Two of these hold the drop-down front door of a rabbit cage shut, against a fixed bar above the opening. The owner frees them by pressing that bar down.

Positions are from the fixed bar's axis, y into the cage, z up:
- Fixed bar: 2.5 mm steel, springy, supported 101 mm to either side.
- Door's top wire: 3.5 mm, at y = -3.5, z = -25.
- Door's uppermost cross bar: 2 mm, at y = -1.05, z = -50.
- Door's fixed stops: 2 mm wire at y = -0.25, z = -37.5, behind the door's 3.5 mm side wires, which lie at y = -3.5 and so have 0.5 mm of play.
- The door turns about an axis 275 mm below the bar.

Requirements:
- Shutting the door must engage the catch by itself.
- An animal leaning on the top middle of the door puts 25 N outward on each catch; this must not cam it open.
- Release by hand with 5 to 30 N.
- No rattle. Indoor damp and urine.
- 40,000 a year.

A push must not open the catch, yet shutting must engage it, so I give the two jobs to two shapes. One 2 mm S355 wire is bent into a hairpin with legs 20 mm apart, welded across the door's top wire and cross bar, then powder coated.

The legs lean outward over the top wire, cross above the fixed bar and drop square behind it, overlapping it by 3.5 mm. At the foot the wire turns sideways, so no slope faces the bar. It then runs inward as a 10 mm wide tab rising at 20 degrees, which presses the bar down as the door shuts. The hook is bent 0.9 mm too tight, as a preload against rattle. The door can move in 0.5 mm before it meets its stops, which is 0.6 mm at the bar, so a hook bent only 0.3 mm too tight would leave it about 0.3 mm loose. At 0.9 mm, 0.3 mm is left to spring the bar and the legs, and that holds the door against its stops. When the door meets them, the middle of the hook's round foot is already 1.9 mm behind the bar's axis, so the bar slides up past the foot by its own spring, and shutting still engages the catch.

The weak spots are the legs and the fixed bar. 25 N acts 25 mm above the weld on the top wire, so each leg sees 25 x 25/2 = 313 N mm, or 398 MPa. That is past the 355 MPa yield, so a full push there leaves a slight bend. The same push pulls the bar outward midway between its supports. Even if the welds there hold it rigid, it sees 25 x 202/8 = 631 N mm, or about 410 MPa, and twice that if it can turn, so it is left bent too. The release force is to be tested. Pressing the bar down 3.5 mm takes 8 N if it can turn at its supports and 33 N if the welds there hold it rigid, so it may pass the 30 N limit. If it does, the overlap must come down to 3 mm, which takes 28 N at most, or 29 N with the rubbing from the preload, which presses the hook on the bar with up to 3 N. The test must also show that the bar springs back: held rigid, it would see 540 MPa, and it too is S355. And it must show that the door stays shut under a full push, and does not rattle after it.

CAD program (FreeCAD, mm):

```python
"""Door catch. The origin is level with the fixed bar (the lintel) and straight above the door's hinge axis, so the bar's axis is at y = -0.25.
The legs lean over the door's top, and a square hook holds behind the bar until that is pressed down.
The hook's foot turns sideways into the tab, so that no slope faces the bar."""

from math import cos, radians, sin, tan

import FreeCAD as App
import Part
from FreeCAD import Vector

BAR, LINTEL_D, RAIL, FRAME = 2, 2.5, 3, 3.5  # the sill, on which the door hinges, is rail wire
SET_DOWN = 0.3  # how far crossing wires sink into each other as they are resistance welded
DOOR_EYE = 3.75
BARB_R = 2
ARCH_Y = 272
PITCH = 25
LINTEL_Y, SILL_Y = [ARCH_Y - (FRAME + d) / 2 + SET_DOWN for d in (LINTEL_D, RAIL)]
CATCH_W, CATCH_TAB_W, CATCH_BITE, CATCH_LEAD = 20, 8, 3.5, 20  # the hook's depth behind the lintel, and the tab that leads it in
PRELOAD = 0.9  # how far the hook is bent too tight: the door's play takes up 0.6 at the bar, and the rest is spring
DOOR_BAR_Y = (FRAME + BAR) / 2 - SET_DOWN - DOOR_EYE


def wire(d, start, bends, end):
    """Round wire from start to end through bends (first, middle and last point of each arc)."""
    path, at = [], start
    for first, middle, last in bends:
        if (first - at).Length > 0.01:
            path.append(Part.LineSegment(at, first).toShape())
        path.append(Part.Arc(first, middle, last).toShape())
        at = last
    if (end - at).Length > 0.01:
        path.append(Part.LineSegment(at, end).toShape())
    profile = Part.Wire(Part.Circle(start, bends[0][0] - start, d / 2).toShape())
    return Part.Wire(path).makePipeShell([profile], True, False)


def across(point):
    return Vector(-point.x, point.y, point.z)


def hairpin(d, *leg):
    """One leg from its free end to the bight, and its mirror image across x = 0.
    Corners are (x, y, z) or (x, y, z, bend radius); the bight at the last one is a half circle."""
    points = [Vector(*corner[:3]) for corner in leg]
    bends = []
    for before, at, after, corner in zip(points, points[1:], points[2:], leg[1:]):
        into, out = (at - before).normalize(), (after - at).normalize()
        radius = (*corner, 1.5 * d)[3]
        half = into.getAngle(out) / 2
        reach = radius * tan(half)
        middle = at + (out - into).normalize() * (radius / cos(half) - radius)
        bends.append((at - into * reach, middle, at + out * reach))
    top = points[-1]
    side = top - (top - points[-2]).normalize() * top.x
    bight = (side, Vector(0, top.y, top.z), across(side))
    mirrored = [tuple(across(point) for point in reversed(bend)) for bend in reversed(bends)]
    return wire(d, points[0], [*bends, bight, *mirrored], across(points[0]))


def polar(radius, angle):
    return Vector(0, radius * cos(radians(angle)), radius * sin(radians(angle)))


def leg(z):
    return (x, low - lean * (z + 2 * PITCH), z)


x, foot, knee, low = CATCH_W / 2, -2 * PITCH - 3, 5, DOOR_BAR_Y - BAR + SET_DOWN - 0.05
lean, reach = (FRAME - SET_DOWN) / PITCH, (LINTEL_D + BAR) / 2
toe = Vector(CATCH_TAB_W / 2, SILL_Y - LINTEL_Y + reach - PRELOAD, reach - CATCH_BITE)
tip = toe + polar(17.5, CATCH_LEAD)

result = hairpin(
    BAR,
    leg(foot),
    leg(knee),
    (x, toe.y, knee),
    (x, toe.y, toe.z, BARB_R),
    (toe.x, toe.y, toe.z, BARB_R),
    (tip.x, tip.y, tip.z),
)
Part.show(result)
```
